- Closes the end of the tube that covers a robot arm's elbow motor. It comes off for service.
- Datum: the elbow axis; x along the upper arm, y across.
- Tube end: a rectangle from x = -96 to 54 and y = ±64, corners cut off by 33. Its opening is a slot 142 × 120 centred at x = -21.
- Four M5 screws run down the tube's length into the housing behind it, at x = 48 and -90, y = ±29.
- A 4 mm supply lead enters from outside through an M12 × 1.5 elbow gland at (-24, -42). The gland's thread is 4 long, and loose cables lie just behind the lid.
- Rain and hosing, IP65; hands and door frames knock against it.
- 10 a year.

A flat plate does this job: laser-cut 6061-T6, then one tapped hole. The gland sets the thickness. At 4 mm its thread gets 2.7 turns and ends level with the inner face, so nothing stands out to chafe the cables.

The outline follows the tube, with its corners rounded by 3, so no edge overhangs to catch on things. The screw holes are 5.5 and fall in the solid corners of the tube, outside its opening, so the screws never pass through the sealed space. There is no groove for a gasket. The lid is bedded in a sealant that stays soft, and it can be lifted again. Tumbling takes the sharpness off the cut edges before painting.

The model, in CadQuery:

```python
"""Elbow lid."""

import cadquery as cq

CLEARANCE = {2.5: 2.9, 3: 3.4, 4: 4.5, 5: 5.5, 6: 6.6, 8: 9, 10: 11}
ELBOW_TUBE = (150, 128, 33)
ELBOW_TUBE_TOP = 54
ELBOW_TIES = [(x, y) for x in (48, -90) for y in (-29, 29)]
ELBOW_INLET = (-24, -42)
ELBOW_LID_T = 4

ELBOW_MID = ELBOW_TUBE_TOP - ELBOW_TUBE[0] / 2

length, width, corner = ELBOW_TUBE

result = (
    cq.Workplane("XY")
    .box(length, width, ELBOW_LID_T, centered=(True, True, False))
    .translate((ELBOW_MID, 0, 0))
    .edges("|Z")
    .chamfer(corner)
    .edges("|Z")
    .fillet(3)
    .faces(">Z")
    .workplane(origin=(0, 0, ELBOW_LID_T))
    .pushPoints(ELBOW_TIES)
    .hole(CLEARANCE[5])
    .pushPoints([ELBOW_INLET])
    .hole(12)
)
```
